- Carries a machine's electrical units, about 9 kg, wired on the bench and then fitted to the cabinet's back. 200 a year.
- Datum: on the back, midway between the cabinet's side walls and midway between its floor and top. Four M6 studs, 260 mm to each side, 370 mm up and down, with 15 mm spacers. The opening is 622 mm wide; leads pass down both sides. Height inside: 905 mm.
- Units, width x height in mm: inverter 125 x 185; drives, three 52 x 150 and one 34 x 118; supplies 115 x 215 and 97 x 159; relay 45 x 100; resistor 40 x 165; breaker 36 x 82; filter 58 x 85; two contactors 45 x 78; terminals 200 x 42.
- Each takes two M4 screws on its upright centre line, 7 mm beyond its ends.
- Three ducts, 470 x 25: M4 at 200 mm to each side.
- Board, 160 x 100: six standoffs in 4.2 mm holes, 75 mm to each side of its centre and 13.5 mm to the right, each 45 mm up and down.
- Air leaves at the top. The plate must conduct to earth.

Once the plate is on the back, nobody can reach behind it. So every unit screws into an M4 clinch nut pressed in from the rear: 34 nuts in 5.4 mm holes. The 15 mm spacers leave room for them and the screw ends.

The plate is 550 x 770 mm. That leaves 36 mm at each side of the opening for leads. Inverter and drives stand in the top row, nearest the outgoing air; supplies and board are in the middle, and switchgear and terminals at the bottom. The three ducts run between and below these rows, so most wires have a short way.

Galvanised sheet needs no paint, and its bare zinc makes contact with the units' metal cases. At 2.28 mm it holds clinch nuts well and stays flat with 9 kg on it. Laser cutting makes all holes in one go, and no bends are needed. The stud holes are 7 mm, for easy fitting.

The part in OpenSCAD (millimetres):

```openscad
// Mounting plate. x runs across and y up from the ground, 524 below the brief's datum; the units stand on z = 0, the plate's front

$fn = 96;

function both(half, middle = 0) = [middle - half, middle + half];

function row(count, pitch, middle = 0) =
    [for (k = [0 : count - 1]) middle + pitch * (k - (count - 1) / 2)];

// Every point with one of these x and y.
function grid(xs, ys) = [for (x = xs, y = ys) [x, y]];

PANEL = 2.28;
CLINCH = 5.4;  // the hole for an M4 clinch nut
CAB_FLOOR = 70;
CAB_TOP = 978;
CAB_MIDDLE = (CAB_FLOOR + CAB_TOP) / 2;
MOUNT_STUDS = grid(both(260), both(370, CAB_MIDDLE));
BOARD_AT = [-160, 520];
BOARD_HOLES = grid([-75, 13.5, 75], both(45));
// name, size, places
UNITS = [
    ["Inverter", [125, 185, 165], [[-180, 775]]],
    ["Axis driver", [52, 150, 97], [for (x = row(3, 72, 30)) [x, 770]]],
    ["Rotary driver", [34, 118, 76], [[180, 770]]],
    ["Motor supply", [115, 215, 50], [[40, 510]]],
    ["Control supply", [97, 159, 30], [[180, 510]]],
    ["Breaker", [36, 82, 70], [[-220, 280]]],
    ["Mains filter", [58, 85, 45], [[-150, 280]]],
    ["Contactor", [45, 78, 86], [[-80, 280], [-20, 280]]],
    ["Safety relay", [45, 100, 115], [[232, 770]]],
    ["Brake resistor", [40, 165, 30], [[-48, 510]]],
    ["Terminal strip", [200, 42, 40], [[120, 280]]],
];
DUCTS = [195, 365, 645];
DUCT_SCREWS = both(200);

function unit_screws(unit) = both(unit[1].y / 2 + 7);

PLATE_NUTS = concat(
    [for (unit = UNITS, place = unit[2], dy = unit_screws(unit)) place + [0, dy]],
    grid(DUCT_SCREWS, DUCTS)
);

module holes(points, d) {
    for (p = points)
        translate(p)
            circle(d = d);
}

module oblong(size, radius) {
    offset(r = radius)
        offset(delta = -radius)
            square(size, center = true);
}

module plate() {
    translate([0, 0, -PANEL])
        linear_extrude(height = PANEL)
            difference() {
                translate([0, CAB_MIDDLE])
                    oblong([2 * 275, 2 * 385], 5);
                holes(MOUNT_STUDS, 7);
                holes(PLATE_NUTS, CLINCH);
                translate(BOARD_AT)
                    holes(BOARD_HOLES, 4.2);
            }
}

plate();
```
